- Carries the radio modules inside the removable nylon cover of a drone.
- Datum: the craft's centre, x forward, seen from above.
- Four bosses of 8 mm hang from the cover at (-56, ±57) and (40, ±57). Their flat ends meet the shelf's top, and they are drilled for 2.9 mm tapping screws.
- On top: an LTE module, 80 x 55 mm, centred on (-12, -16), and a receiver, 40 x 25 mm, centred on (0, 32). Both have aerials.
- Underneath: a socket from x = 24 to 40, 36 mm wide. Leads drop into its back at x = 35, between y = -9 and 12.
- All this weighs about 110 g and shakes with the rotors.
- Room at this height: x = -86 to 80, y = ±69.
- Dry; ten a year.

For 110 g a flat sheet on four screws is enough. I choose 2 mm ASA: a metal shelf would screen the aerials. It is milled from sheet with a 3 mm cutter, with nothing to bend. It must not be laser-cut: ASA melts at the edges and gives off hydrogen cyanide.

The outline is 128 x 124 mm with 12 mm corners, centred on x = -8, so it reaches 16 mm past the screws fore and aft and stays 7 mm inside the cover at the sides. The four holes are 3.4 mm, which gives the 2.9 mm screws some play.

A slot of 8 x 28 mm at x = 35 lets the leads fall straight into the socket's back. It lies 3 mm ahead of the LTE module. The rest stays closed, so the modules can sit on mounting tape anywhere, and a different radio needs no new holes.

The part in CadQuery (millimetres):

```python
"""Radio shelf."""

import cadquery as cq

CLEAR = {3: 3.4, 4: 4.5, 5: 5.5}
SHELF_X = -8
SHELF = (128, 124, 2)
SHELF_SCREWS = [(x, y) for x in (-56, 40) for y in (-57, 57)]
COVER_PLUG_X, COVER_PLUG = 40, (16, 36, 12)  # under the shelf: one plug for all that the cover carries

shelf = (
    cq.Workplane("XY")
    .center(SHELF_X, 0)
    .rect(SHELF[0], SHELF[1])
    .extrude(SHELF[2])
    .edges("|Z")
    .fillet(12)
)
screw_holes = cq.Workplane("XY").pushPoints(SHELF_SCREWS).circle(CLEAR[3] / 2).extrude(SHELF[2])
socket_slot = (  # over the socket's back
    cq.Workplane("XY")
    .center(COVER_PLUG_X - COVER_PLUG[0] / 2 + 3, 0)
    .rect(8, COVER_PLUG[1] - 8)
    .extrude(SHELF[2])
    .edges("|Z")
    .fillet(2)
)

result = shelf.cut(screw_holes).cut(socket_slot)
```
